- Holds the sheave over which a hydraulic hose and a cable roll as a lift mast extends.
- Datum: the middle of the sheave, on its axis.
- Sheave: 160 mm across, 30 mm wide, turning on a 12 mm shoulder screw with an M10 thread 16 mm long. The hanger's face lies 15 mm from the datum.
- Above is a steel tie with a level underside, 90 mm up. Its usable strip is 22 mm wide and starts 27 mm in front of the datum. The strip runs at 25° to the sheave's plane.
- Load: about 3 m of hose and cable, taken as 50 N, moving at up to 0.1 m/s.
- Indoors, some oil mist. One per truck, 40 a year.

Fifty newtons hardly load a steel plate, so reach and the screw thread decide this part. It is one flat piece of S355, 12.7 mm thick, cut by laser and welded to the tie. The thickness gives the M10 thread more than one diameter of engagement without a nut, and nothing has to be bent.

The tie doesn't pass over the sheave's axis. The plate therefore cranks sideways as it rises: its foot stands 32 to 55 mm along the plate from the screw. Turned by 25°, that foot of 23 x 12.7 mm spans just over 21 mm across the tie, and so lands within the 22 mm strip.

In the foot, the load's levers of 43.5 mm along the plate and 21 mm out of it give about 4 MPa, so no rib is needed. The outer corners are rounded by 14 mm. The screw hole is drilled and tapped after cutting.

CAD program (CadQuery, mm):

```python
"""Hose hanger. Its origin is on the sheave's axis, midway through the plate; the brief's datum, the middle of the sheave, lies at y = -21.35"""

import cadquery as cq

T12 = 12.7
MIDDLE_TIE_Z = 4165
HOSE_SHEAVE_AT = (56, 159, 4075)

top = MIDDLE_TIE_Z - HOSE_SHEAVE_AT[2]

result = (
    cq.Workplane("XZ")
    .polyline([(-20, -20), (25, -20), (55, 30), (55, top), (32, top), (32, 55), (-20, 15)])
    .close()
    .extrude(T12 / 2, both=True)
    .edges("|Y and (not >Z)")
    .fillet(14)
    .pushPoints([(0, 0)])
    .circle(10 / 2)
    .cutBlind(T12, both=True)
)
```
